- The upright hinge barrel in the head of a glazing robot: the pane swings sideways on it, by hand, 90° each way.
- Datum: the slew pin's axis and the block's mid-height.
- Pin: 25 diameter, upright, held in two arms whose inner faces lie 45 above and below the datum.
- Bushes: bought, flanged, dry-running; 25 bore, 28 outside, 21.5 long overall, flange 35 × 1.5, with a small radius under it.
- Behind: two upright plates, 20 thick, their outer faces 75 apart, join the block; their edges can be cut to suit. An index plate, 12 thick, surrounds the block's upper end, in an opening cut to suit.
- Load: a 380 kg pane with its weight 368 ahead of the pin, 1.37 kN m, in any direction of swing.
- No greasing, outdoors.
- 150 a year.

The pane's moment comes through as a pair of forces on the two bushes, so the block should be as tall as the arms allow. At 86 high, with a 1.5 flange at each end, it leaves 0.5 mm of play to each arm. The bush centres are then 66 apart: 1.37 kN m ÷ 0.066 m = 21 kN on each. Over 25 × 20 mm that is 42 MPa, against the 140 MPa that such bushes bear in slow motion.

The block is milled from S355 bar, 75 wide to match the outsides of the two plates and 45 deep. That leaves 8.5 mm of wall in front of and behind the bore, and a flat back to weld to.

One straight 28 bore runs right through, so both seats are cut in one pass and line up. That pass must come after the two plates and the index plate are welded on: their seams lie as little as 8.5 mm from the seats, and would pull a finished bore out of round and out of line. The block goes to the welder bored to 26, and is then opened to 28 H7 and chamfered. A 1 mm chamfer at each mouth clears the radius under the flange.

The part in OpenSCAD (millimetres):

```openscad
// Slew block.

$fn = 96;

seat = 28;       // ISO 3547 flanged bush for the 25 main pin
bush_lead = 1;   // chamfer of the seat, which clears the radius under the flange
block = [45, 75, 86];
eps = 0.01;

// A through bore on the axis with a lead-in at each mouth.
module bore(d, z0, z1, c = 0.5) {
    rotate_extrude()
        polygon([
            [0, z0 - eps],
            [d / 2 + c + eps, z0 - eps],
            [d / 2, z0 + c],
            [d / 2, z1 - c],
            [d / 2 + c + eps, z1 + eps],
            [0, z1 + eps]
        ]);
}

difference() {
    cube(block, center = true);
    bore(seat, -block[2] / 2, block[2] / 2, bush_lead);
}
```
